A tool changer drive has a camshaft in two tapered roller bearings, one in each wall of its oil-filled case. This part holds the outer ring of one bearing and closes the wall around it. Depths count from the wall's outer seat face.

- Bearing ring: 47 mm across, 11.5 mm wide, its outer face 0.5 mm inside the seat face with a 0.5 mm shim. Shims of 0.3 to 0.8 mm set the preload.
- Wall: 60 mm bore, six M5 threads on a 70 mm circle.
- A rubber cap, 55 mm across and 6 mm thick, closes the outer side.
- Room: 83 mm across outside the wall; inside it, a gear turns 16.5 mm deep.
- Load: 4.7 kN outward along the shaft.
- The bearing must run true to the wall's bore.
- Oil inside at up to 0.2 bar, coolant mist outside.
- 300 a year; one design serves both walls.

The bearing has to sit true to the wall's bore, so the part is turned, with the 59.98 mm spigot and the 46.97 mm ring seat cut in one chucking. It is C45, because steel expands with the bearing ring and the press fit holds when the oil is warm. The outside is blackened.

The ring rests on a ledge 3.5 mm wide and 3 mm thick. At 4.7 kN it sees about 11 MPa in shear (4,700 N / (π × 47 × 3 mm²)). Behind it lies the 55 mm recess for the rubber cap.

The 82 mm flange fits the 83 mm room and clamps the shim. Six M5 screws share the load at 0.8 kN each.

A groove in the spigot takes an O-ring of 1.5 mm cord. It leaves 1.15 mm up to the bore, which squeezes the cord and keeps the oil in. The spigot is 14 mm long, which covers the ring and stays clear of the gear.

The part in CadQuery (millimetres):

```python
"""Bearing carrier. z = 0 is the underside of the flange, one shim (0.5 mm) outside the wall's seat face; +z points out of the case."""

import cadquery as cq

SLIP = 0.02
N7 = 0.03
CAM_BEARING = (25, 47, 15)
END_CAP = (0, 55, 6)
CORD_DEPTH = 1.15
CORD_W = 2.15
LEAD_IN = 0.6  # a side, at 30 degrees, where a seal enters a bore
CARRIER_D, CARRIER_T, CARRIER_SPIGOT, CARRIER_L, CARRIER_PCD, CARRIER_RING = 82, 8, 60, 14, 70, -6
CUP_Z, CUP_BORE, M5_HOLE, M5_SINK_D, M5_SINK = -1, 40, 5.5, 9.5, 5
CARRIER_OUT = [(CARRIER_SPIGOT - 2, -CARRIER_L), (CARRIER_SPIGOT - SLIP, 2 - CARRIER_L), (CARRIER_SPIGOT - SLIP, 0), (CARRIER_D, 0),
               (CARRIER_D, CARRIER_T - 0.5), (CARRIER_D - 1, CARRIER_T)]
CARRIER_IN = [(CAM_BEARING[1] + 1, -CARRIER_L), (CAM_BEARING[1] - N7, 0.5 - CARRIER_L), (CAM_BEARING[1] - N7, CUP_Z), (CUP_BORE, CUP_Z), (CUP_BORE, CARRIER_T - END_CAP[2]),
              (END_CAP[1], CARRIER_T - END_CAP[2]), (END_CAP[1], CARRIER_T - 1), (END_CAP[1] + 2 * LEAD_IN, CARRIER_T)]


def section(outside, inside):
    """Half section of a turned piece from (diameter, z) points."""
    return cq.Workplane("XZ").polyline([(d / 2, z) for d, z in [*outside, *inside[::-1]]]).close()


def band(inner, outer, z, width):
    return section([(outer, z), (outer, z + width)], [(inner, z), (inner, z + width)])


def ring_groove(d, z):
    return band(d - 2 * CORD_DEPTH, d + 1, z, CORD_W)


carrier = (
    section(CARRIER_OUT, CARRIER_IN)
    .revolve(360, (0, 0, 0), (0, 1, 0))
    .cut(ring_groove(CARRIER_SPIGOT, CARRIER_RING).revolve(360, (0, 0, 0), (0, 1, 0)))
    .copyWorkplane(cq.Workplane("XY", origin=(0, 0, CARRIER_T)))
    .polarArray(CARRIER_PCD / 2, 0, 360, 6)
    .cboreHole(M5_HOLE, M5_SINK_D, M5_SINK)
)

result = carrier
```
